Two posts hang under a welding positioner's cradle, one on each side of a rotating collector ring. Each holds a brush holder against the ring.

- Datum: the underside of the cradle's 12 mm steel belly plate, and the ring's axis.
- The brush's centre line is 130.5 mm below the plate.
- The holder is round, 52 mm across. It has two M8 threads, 11 mm above and below the brush's centre line.
- A copper strip lies between holder and post. The post's inner face must be 160 mm from the axis.
- The brush spring pushes outward with about 50 N.
- Holder, strip and cable weigh about 3 kg a post, and hang sideways when the cradle is upright.
- 40 a year, painted with the cradle.

Fifty newtons at 130 mm is 6.5 Nm. A 40 × 12 mm flat bar has a section modulus of 960 mm³ in that direction, so it sees 7 MPa and gives about 0.03 mm at the brush. When the cradle stands upright, the hanging weight acts across the 40 mm width, where the bar is stiffer still.

Mild steel bar is therefore enough. It is sawn to 163 mm and welded by its end to the belly plate, so no foot or bracket is needed. The lower end finishes 32.5 mm below the brush's centre line, a little past the holder, which backs the holder over its full height.

Two 9 mm holes, 22 mm apart, let the M8 screws pass from outside, and their play allows the holder to be lined up with the ring.

The model, in build123d:

```python
"""Brush post, drawn lying down from the middle of its length.

+X is up: the end at X = 81.5 meets the belly plate's underside.
Z = 0 is the inner face, 160 from the ring's axis, and +Z points outward.
"""

import math
from build123d import *

CLEAR = {4: 4.5, 5: 5.5, 6: 6.6, 8: 9, 10: 11, 12: 13.5, 16: 17.5, 20: 22}
UP = (Align.CENTER, Align.CENTER, Align.MIN)


def polar(radius, angle):
    return radius * math.cos(math.radians(angle)), radius * math.sin(math.radians(angle))


def bolt_circle(diameter, count, first=0, centre=(0, 0)):
    return [(centre[0] + x, centre[1] + y) for x, y in (polar(diameter / 2, first + 360 * k / count) for k in range(count))]


AXIS_Z = 935
PLATE_UNDER = 55
PLATE_Z = AXIS_Z + PLATE_UNDER
WEB_H = 120
BELLY_T = 12
BELLY_Z = PLATE_Z - WEB_H - BELLY_T
RETURN_H = 55
RETURN_Z = 700
BRUSH_Z = RETURN_Z + RETURN_H / 2
HOLDER_SCREW = 8
HOLDER_HOLES = bolt_circle(22, 2, 90)
POST_W = 40
POST_T = 12
POST_END = 695


def on_face(points, z, flip=False):
    return Locations(*[Location((x, y, z), (180 if flip else 0, 0, 0)) for x, y in points])


POST_L = BELLY_Z - POST_END
POST_HOLES = [(BRUSH_Z - POST_END - POST_L / 2 + y, 0) for _, y in HOLDER_HOLES]

with BuildPart() as part:
    Box(POST_L, POST_W, POST_T, align=UP)
    with on_face(POST_HOLES, POST_T):
        Hole(CLEAR[HOLDER_SCREW] / 2)

result = part.part
```
